This part carries a hand-cranked tomato strainer and holds it to a table 18 to 25 mm thick. Datum: the level press axis crossing the vertical feed axis, x toward the crank.

- Table top at z = -95, under a 3 mm pad. The pad's rim grips over the foot and is open 36 mm toward the leg.
- Press screw: 49.8 mm across, reaching back to x = 21.
- Bush: 19.1 mm, pressed in from inside; its 24 mm flange seats at x = 26, its barb starts at x = 47.2.
- Hopper neck: 53.4 mm, ending at z = 30; 47 mm clear below.
- Screen collar: 64.6 mm bore, edge at x = -38, three lugs 3.5 mm wide reaching in to r = 30.4. It twists on by hand; its seal at r = 29 needs a face at x = -44.
- Chute hook: r = 30, x = -36 to -32.
- Clamp screw: M8, upright at x = 8.5, with a cup 26 mm wide and 6 mm high.

Loads: 2,000 N clamping; 4.8 N·m on the screen, backwards too. Acid juice. 20,000 a year.

Clamp, barrel and feed in one piece call for a casting. I choose ductile iron, which survives knocks and takes the M8 thread directly, hot-dip tinned against the juice. At 20,000 a year it is sand cast, parted in the plane of the leg, with one L-shaped core for the 52 mm barrel and the 47 mm feed.

The barrel wall is 4 to 6 mm. The leg is a 10 mm web between rims 20 mm wide. With the screw 29 mm from the spine's middle, 2,000 N gives 58 N·m and about 64 MPa, against a yield of 320 MPa. Two horns reach 30 mm to each side and bear on the table's edge, so the body cannot swing more than about a degree.

The mouth has a 2.5 mm flange with three entries and grooves behind it, for a 30 degree twist. The lowest groove has a 0.5 mm step that holds its lug when the crank is turned back. The entries stay outside r = 30, so the seal's face is unbroken.

The part in CadQuery (millimetres):

```python
"""Body."""

import math
import cadquery as cq

TABLE_Z = -95
BARREL_R, BARREL_X, REAR_X = 32, -26, 30
NECK_R, NECK_X = 30, -29
BOSS_R, BOSS_X = 13.5, 46
FLAT_AT, FLAT_SLOPE = 30, 22.5
TAG_L, TAG_W, TAG_H = 25, 10, 0.6
THROAT_R, THROAT_Z, THROAT_LIP, THROAT_FLARE = 31, 43, 1.5, 6
SEAT_D, SEAT_Z = 53.5, 30  # hopper seat, on a ledge 4 thick over the barrel
BORE_R, BORE_X, FEED_R = 26, 24, 23.5  # cored passages
BUSH_SEAT_X, SPOT_D, SEAT_LEAD = 26, 25, 0.45
MOUTH_X, RING_X, RING_PLAY, FLANGE_T = -44, -38, 0.3, 2.5  # bayonet ring under the collar
LUGS, LUG_ANGLE, LOCK_TURN = 3, 30, 30
GROOVE_D, GROOVE_W, ENTRY_D = 12, 5, 16
CATCH_H, CATCH_TURN = 0.5, 3  # a step in the lowest groove, and the degrees of play behind it
LEG_W, WEB_T, RIM_W, POCKET_SLOPE = 20, 10, 2, 30
HIP_FRONT, HIP_BACK, HIP_Z = -36, 19, -22
LEG_FRONT, LEG_BACK, KNEE_Z, KNEE_FILLET, CROOK_Z, CROOK_R = 28, 47, -70, 8, -77, 30
JAW_TOP, JAW_BOTTOM, JAW_R, JAW_FILLET, HEEL, CLAMP_X = -131, -146.5, 9, 4, 8, 8.5
STOP_Y, STOP_Z, STOP_ROOT, STOP_TIP, STOP_LAND = 30, -110, 10.5, 2.5, 3
FOOT_X, FOOT_L, FOOT_W, FOOT_T, BRIDGE_L = 10, 68, 26, 6, 20
GUSSET_X, GUSSET_H, GUSSET_LEAN, GUSSET_W0, GUSSET_W1 = -8, 30, 12, 17, 6
PAD_T = 3
PAD_GAP = 36
LEG_DRAFT = 2
FOOT_DRAFT = 1.2
CAST_FILLET = 2
BUSH_D = 19
COLLAR_R = 33.5
COLLAR_T = 1.2
THREAD_D = 8


def slope(angle):
    return math.tan(math.radians(angle))


def polar(radius, angle):
    return radius * math.cos(math.radians(angle)), radius * math.sin(math.radians(angle))


RING_R = COLLAR_R - COLLAR_T - RING_PLAY
GROOVE_R = NECK_R + 0.1
LUG_ANGLES = [LUG_ANGLE + k * 360 / LUGS for k in range(LUGS)]
GROOVES = [*((angle, LOCK_TURN, 0) for angle in LUG_ANGLES[:-1]), (LUG_ANGLES[-1], LOCK_TURN, CATCH_H), (LUG_ANGLES[-1], CATCH_TURN, 0)]
STOP_X = LEG_FRONT - STOP_Y * slope(FOOT_DRAFT)


def near(items, *points):
    """The vertex or edge nearest to each point."""
    return [min(items, key=lambda item: (item.Center() - cq.Vector(*point)).Length) for point in points]


def rounded(points, *fillets):
    """A polygon sketch; each fillet is a radius and the corners it rounds."""
    face = cq.Face.makeFromWires(cq.Wire.makePolygon([cq.Vector(*point) for point in points], close=True))
    for radius, corners in fillets:
        face = face.fillet2D(radius, near(face.Vertices(), *corners))
    return cq.Sketch().face(face.outerWire())


def drafted(plane, sketch, height, draft):
    """The sketch raised from the workplane, with its sides leaning in."""
    inset = sketch.wires().val().offset2D(-abs(height) * slope(draft), "intersection")[0]
    end = cq.Sketch().face(inset).moved(cq.Location((0, 0, height)))
    return plane.placeSketch(sketch, end).loft()


def blend(body, part):
    """Join a part to the body and fillet the edges where they meet."""
    old = cq.Compound.makeCompound([*body.edges().vals(), *part.edges().vals()])
    return (
        body.union(part)
        .edges()
        .filter(lambda edge: old.distance(cq.Vertex.makeVertex(*edge.positionAt(0.5).toTuple())) > 1e-3)
        .fillet(CAST_FILLET)
    )


def foot_plan():
    side, end = FOOT_W / 2, FOOT_L / 2
    tip = side - end * slope(FOOT_DRAFT)
    corners = [(-tip, -end), (tip, -end), (tip, end), (-tip, end)]
    return rounded([(-side, 0), *corners[:2], (side, 0), *corners[2:]], (tip - 0.5, corners))


def foot_wedge(height):
    """The drafted slab of the foot, from the ridge of its underside."""
    rise = FOOT_L * slope(FOOT_DRAFT)
    return (
        cq.Workplane("YZ")
        .polyline([(0, 0), (FOOT_L, rise), (FOOT_L, height - rise), (0, height), (-FOOT_L, height - rise), (-FOOT_L, rise)])
        .close()
        .extrude(FOOT_W, both=True)
    )


def body_foot():
    """The foot, with the bridge and the gusset that tie it to the leg."""
    side = [(0, PAD_GAP / 2), (FOOT_W / 2 - 1, PAD_GAP / 2 - 2), (BRIDGE_L, LEG_W / 2 - 2)]
    bridge = cq.Workplane("XY").polyline([*((x, -y) for x, y in side), *reversed(side)]).close().extrude(FOOT_T)
    foot = cq.Workplane("XY").placeSketch(foot_plan()).extrude(FOOT_T).union(bridge).intersect(foot_wedge(FOOT_T))
    sections = []
    for z, front, width in ((FOOT_T - 2, GUSSET_X, GUSSET_W0), (GUSSET_H, GUSSET_X + GUSSET_LEAN, GUSSET_W1)):
        y, draft = width / 2, GUSSET_W0 / 2 * slope(LEG_DRAFT)
        section = rounded(
            [(front, 0), (front + draft, -y), (BRIDGE_L - draft, -y), (BRIDGE_L, 0), (BRIDGE_L - draft, y), (front + draft, y)],
            (0.7 * y, [(front, -y), (front, y)]),
        )
        sections.append(section.moved(cq.Location((0, 0, z))))
    return foot.union(cq.Workplane("XY").placeSketch(*sections).loft())


def leg_outline():
    nose, heel = CLAMP_X - JAW_R, [(LEG_BACK - HEEL, JAW_BOTTOM), (LEG_BACK, JAW_BOTTOM + HEEL), (LEG_BACK, KNEE_Z)]
    return rounded(
        [(HIP_FRONT, HIP_Z), (LEG_FRONT, CROOK_Z), (LEG_FRONT, JAW_TOP), (nose, JAW_TOP), (nose, JAW_BOTTOM), *heel, (HIP_BACK, HIP_Z)],
        (CROOK_R, [(LEG_FRONT, CROOK_Z)]),
        (JAW_FILLET, [(LEG_FRONT, JAW_TOP)]),
        (KNEE_FILLET, heel),
    )


def body_leg():
    """The leg with its jaw, drafted from the parting at y = 0."""
    leg = drafted(cq.Workplane("XZ"), leg_outline(), LEG_W / 2, LEG_DRAFT)
    nose = near(leg.edges().vals(), (CLAMP_X - JAW_R, -LEG_W / 2, (JAW_TOP + JAW_BOTTOM) / 2))
    leg = leg.newObject(nose).fillet(JAW_R)
    sides = near(leg.edges().vals(), (LEG_BACK, -LEG_W / 2, STOP_Z), (LEG_FRONT, -LEG_W / 2, STOP_Z))
    leg = leg.newObject(sides).fillet(1.2)
    return leg.mirror("XZ", union=True)


def leg_pockets():
    """The hollows on both sides that leave the leg a web between two rims."""
    hollow = (
        cq.Sketch()
        .face(leg_outline().wires().val().offset2D(-RIM_W)[0])
        .push([(CLAMP_X + JAW_R / 3 - LEG_W / 2, JAW_BOTTOM + LEG_W / 2)])
        .rect(LEG_W, LEG_W, mode="s")
        .reset()
        .rect(3 * BARREL_R, 2 * BARREL_R, mode="s")
    )
    side = cq.Workplane("XZ", origin=(0, -(LEG_W / 2 + 1), 0))
    pocket = drafted(side, hollow, (WEB_T - LEG_W) / 2 - 1, POCKET_SLOPE)
    return pocket.faces(">Y").edges().fillet(CAST_FILLET).mirror("XZ", union=True)


def table_stops():
    """Two horns beside the leg that bear on the table's edge."""
    root, blend_h = LEG_BACK - 1, STOP_ROOT + CAST_FILLET
    sections = []
    for y, back, high in ((0, root, blend_h + 0.5), (WEB_T / 2, root, blend_h), (WEB_T / 2 + CAST_FILLET, root - 1, STOP_ROOT), (STOP_Y, STOP_X + 2 * STOP_LAND, STOP_TIP)):
        x, top, bottom, ridge = STOP_X + y * slope(FOOT_DRAFT), STOP_Z + high, STOP_Z - 0.8 * high, 1 + high / 8
        corners = [(x, top), (x, bottom), (x + STOP_LAND, bottom), (back, STOP_Z - ridge), (back, STOP_Z + ridge), (x + STOP_LAND, top)]
        sections.append(rounded(corners, (1.2, corners)).moved(cq.Location((0, 0, y))))
    horn = cq.Workplane("XZ").placeSketch(*sections).loft(ruled=True)
    return horn.faces("<Y").edges().fillet(1).mirror("XZ", union=True)


def body_outside():
    """The body's cast skin, with nothing cored out or machined."""
    corners = [(NECK_X, NECK_R), (BARREL_X, BARREL_R), (REAR_X - 2, BARREL_R), (REAR_X, BOSS_R + 0.5), (BOSS_X, BOSS_R)]
    barrel = rounded(
        [(MOUTH_X, 0), (MOUTH_X, RING_R), (RING_X, RING_R), (RING_X + 1, NECK_R), *corners, (BOSS_X + 1, 0)],
        (2.5, corners),
    )
    lip = (THROAT_R + THROAT_LIP, THROAT_Z - 1)
    throat = rounded(
        [(0, 0), (THROAT_R - 0.5, 0), (THROAT_R, THROAT_Z - THROAT_FLARE), lip, (0, THROAT_Z + 3)],
        (CAST_FILLET, [lip]),
    )
    body = blend(
        cq.Workplane("XZ").placeSketch(barrel).revolve(360, (0, 0, 0), (1, 0, 0)),
        cq.Workplane("XZ").placeSketch(throat).revolve(360, (0, 0, 0), (0, 1, 0)),
    )
    body = blend(body, body_leg())
    body = body.union(body_foot().translate((FOOT_X, 0, TABLE_Z + PAD_T)))
    body = body.cut(leg_pockets()).union(table_stops())
    flats = (
        cq.Workplane("YZ")
        .polarArray(FLAT_AT, -FLAT_SLOPE, 2 * FLAT_SLOPE - 180, 2)
        .rect(BARREL_R, BARREL_R, centered=(False, True))
        .extrude(REAR_X, both=True)
    )
    # the pattern's number tag, left blank
    tag = (
        cq.Workplane(cq.Plane(origin=(0, 0, 0), xDir=(1, 0, 0), normal=(0, -1, -slope(FLAT_SLOPE))))
        .workplane(offset=FLAT_AT)
        .rect(TAG_L, TAG_W)
        .extrude(TAG_H, taper=40)
    )
    return body.cut(flats).union(tag)


def body_core():
    """The cored barrel and feed passage."""
    bore = cq.Workplane("YZ", origin=(BORE_X, 0, 0)).circle(BORE_R).extrude(MOUTH_X - BORE_X).edges(">X").fillet(3)
    feed = cq.Workplane("XY").circle(FEED_R).extrude(THROAT_Z + 3).rotate((0, 0, 0), (0, 0, 1), 90)
    return bore.union(feed)


body = body_outside().cut(body_core())
body = body.cut(cq.Workplane("XY", origin=(0, 0, SEAT_Z)).circle(SEAT_D / 2).extrude(THROAT_Z))
body = body.cut(cq.Workplane("YZ").circle(SPOT_D / 2).extrude(BUSH_SEAT_X))
body = body.copyWorkplane(cq.Workplane("ZY", origin=(BUSH_SEAT_X, 0, 0))).cskHole(BUSH_D, BUSH_D + 2 * SEAT_LEAD, 60, BOSS_X)
# bayonet: an entry through the flange, and a groove behind it; the press screw drags the lug against the groove's end
# the catch holds it when the crank is turned back, and lets go when the screen's free end is pressed down
for angle, turn, lift in GROOVES:
    groove = (
        cq.Workplane("YZ", origin=(MOUTH_X + FLANGE_T + lift, 0, 0))
        .moveTo(*polar(GROOVE_R, angle))
        .threePointArc(polar(GROOVE_R, angle + turn / 2), polar(GROOVE_R, angle + turn))
        .tangentArcPoint(polar(GROOVE_R + GROOVE_D, angle + turn), relative=False)
        .tangentArcPoint(polar(GROOVE_R + GROOVE_D, angle), relative=False)
        .tangentArcPoint(polar(GROOVE_R, angle), relative=False)
        .close()
        .extrude(GROOVE_W)
    )
    body = body.cut(groove)
entries = (
    cq.Workplane("YZ", origin=(MOUTH_X, 0, 0))
    .polarArray(GROOVE_R + ENTRY_D / 2, LUG_ANGLE + LOCK_TURN, 360, LUGS)
    .circle(ENTRY_D / 2)
    .extrude(FLANGE_T + GROOVE_W)
)
body = body.cut(entries)
body = body.cut(cq.Workplane("XY", origin=(CLAMP_X, 0, JAW_BOTTOM)).circle(THREAD_D / 2).extrude(JAW_TOP - JAW_BOTTOM))  # M8

result = body
```
